Please design a perch that the owner can draw out for feeding birds and push in during nesting, when predators must find no foothold. It has to stay where it is put, stop by itself when drawn out, and come away altogether with a firm pull.

From the wall's outer face inward, its passage is: a 6.4 mm hole for 10.5 mm; a 6.8 mm bore for 2.5 mm; a 1.5 mm gap; then a 6.8 mm bore in the floor, with its blind end 53 mm from the face. The mouths are countersunk. The axis is 6 mm above the base on which the house stands, and a sill 5 mm proud begins 7 mm above the axis.

Out, it must offer at least 35 mm; in, it may project 10 mm at most. Allow 5 N at the tip. It is always outdoors. 20,000 a year.

The holes call for a 6 mm rod. I make it 60 mm long: pushed home against the blind end, 7 mm projects. The last 3.5 mm is a knob, which leaves 3.5 mm behind it for fingernails. At 10 mm diameter the knob clears both the base and the sill.

To hold and stop it I use a 4 x 1.5 mm O-ring in a groove 5 mm from the inner end. The groove is 4.2 mm in diameter, so the 6.8 mm bores leave 1.3 mm for the 1.5 mm cord, a light squeeze. Drawn out, the ring meets the narrower hole, and the perch stands out 44 mm. A firm pull squeezes it through.

With 5 N at the tip, the groove, the thinnest section, sees about 11 MPa. Acacia takes that easily and lasts outdoors without paint, which would foul the bores. It is turned from 10 mm dowel in one chucking, with both ends chamfered.

CAD program (CadQuery, mm):

```python
"""Perch. Its inner end lies at z = 0, and z runs outward to the knob."""

import cadquery as cq

PERCH_D = 6
PERCH_LENGTH = 60
PERCH_CHAMFER = 0.8
KNOB_D, KNOB_THICK = 10, 3.5
GRIP_SEAT, GRIP_WIDTH, GRIP_AT = 4.2, 2.15, 5  # the O-ring's groove; its middle is GRIP_AT from the inner end

perch = cq.Workplane("XY").circle(PERCH_D / 2).extrude(PERCH_LENGTH)
knob = (
    cq.Workplane("XY")
    .workplane(offset=PERCH_LENGTH - KNOB_THICK)
    .circle(KNOB_D / 2)
    .extrude(KNOB_THICK)
)
groove = (
    cq.Workplane("XY")
    .workplane(offset=GRIP_AT)
    .circle(PERCH_D / 2)
    .circle(GRIP_SEAT / 2)
    .extrude(GRIP_WIDTH / 2, both=True)
)

result = (
    perch.union(knob)
    .faces("<Z or >Z")
    .edges()
    .chamfer(PERCH_CHAMFER)
    .cut(groove)
)
```
